On the lower end of a joystick's 8 mm shaft, this part presses the switches and meets the stop. Heights are below the stick's pivot: four switch levers, 4.3 mm wide and centred at 15.2 mm, rest 8.8 mm from the axis and close their switches at 10.45 mm, which should happen between 6 and 7 degrees of lean; both distances scatter by +/-0.7 mm from switch to switch. A 13 mm coil spring sits inside it with its lower end at 18.6 mm, a plate with a 21 mm window starts at 20.3 mm, and an acetal stop, 21.1 mm square at its lower face at 25.2 mm, must halt the stick at 10 degrees with 198 N. A clip holds the part at 27 mm, it goes in from below between the levers, and a 100 N pull bears on its spring floor. 60,000 a year, indoors, a million cycles per direction.

Two diameters do the two jobs. The upper body is 17 mm across, which leaves 0.34 mm to the resting levers. At their lower edge, 17.3 mm below the pivot, it reaches 17.3 x tan 6.4° + 8.46 / cos 6.4° = 10.45 mm, so the switch closes at 6.4 degrees. Both figures are for a nominal switch. Over the scatter of 0.7 mm, closing runs from 4.2 to 8.5 degrees: always before the stop, but outside the 6 to 7 asked, and no diameter of this part cures that. To hold 6 to 7 degrees, the switches must be sorted to close within 0.1 mm of 10.45 mm at the lever. The nearest levers rest on the upright body, still 1.2 mm short of closing. The nose is 12 mm and meets the stop at 10 degrees: 6 / cos 10° + 25.2 x tan 10° = 10.5 mm, half the opening.

Upright, the body starts just above the plate; as it leans, the side that nears the window's edge rises clear of it. Inside is a pocket with 1.7 mm walls and floor, about 0.25 mm clear of the spring all round. A 0.6 mm chamfer on the upper rim leads the part in between the levers.

It is moulded in nylon, PA6, because the stop is acetal and unlike plastics wear each other less. The bore is 8.1 mm at the nose and widens slightly upward for draft.

CAD program (OpenSCAD, mm):

```openscad
/*
Actuator. A cup that holds the spring and pushes the levers, on a nose that meets the stop; its chamfer leads it in between the levers.

Z = 0 is the nose's lower end, 27 mm below the stick's pivot, and Z points up.
PLATE_TOP (a mounting plate above the pivot) and the names in _Z are heights above the shaft's lower end, 4 mm further down.
*/

$fn = 96;

DRAFT = 0.5;
FIT = 0.1;
STEM_D = 8;
PIVOT_DEPTH = 4.5;
SEAT_DROP = 7;
SEAT_T = 1.6;
SPRING_FITTED = 10;
ACTUATOR_D = 17;
ACTUATOR_L = 15;
ACTUATOR_WALL = 1.7;
ACTUATOR_LEAD = 0.6;
NOSE_D = 12;
POCKET_R = 0.3;
PLATE_TOP = 35.5;
NOSE_Z = 4;
PIVOT_Z = PLATE_TOP - PIVOT_DEPTH;
SEAT_Z = PIVOT_Z - SEAT_DROP;
SPRING_Z = SEAT_Z - SEAT_T - SPRING_FITTED;
BORE_R = (STEM_D + FIT) / 2;

function slope(height, angle = DRAFT) = height * tan(angle);

floor = SPRING_Z - NOSE_Z;
outer = ACTUATOR_D / 2;
lead_z = ACTUATOR_L - ACTUATOR_LEAD;
step = floor - ACTUATOR_WALL;
inner = outer - ACTUATOR_WALL;

module section() {
    offset(r = -POCKET_R) offset(delta = POCKET_R)
        polygon([
            [BORE_R, 0],
            [NOSE_D / 2 - slope(step / 2), 0],
            [NOSE_D / 2 + slope(step / 2), step],
            [outer - slope(lead_z - step), step],
            [outer, lead_z],
            [outer - ACTUATOR_LEAD, ACTUATOR_L],
            [inner, ACTUATOR_L],
            [inner - slope(ACTUATOR_L - floor), floor],
            [BORE_R + slope(floor), floor],
        ]);
}

module actuator() {
    rotate_extrude() section();
}

actuator();
```
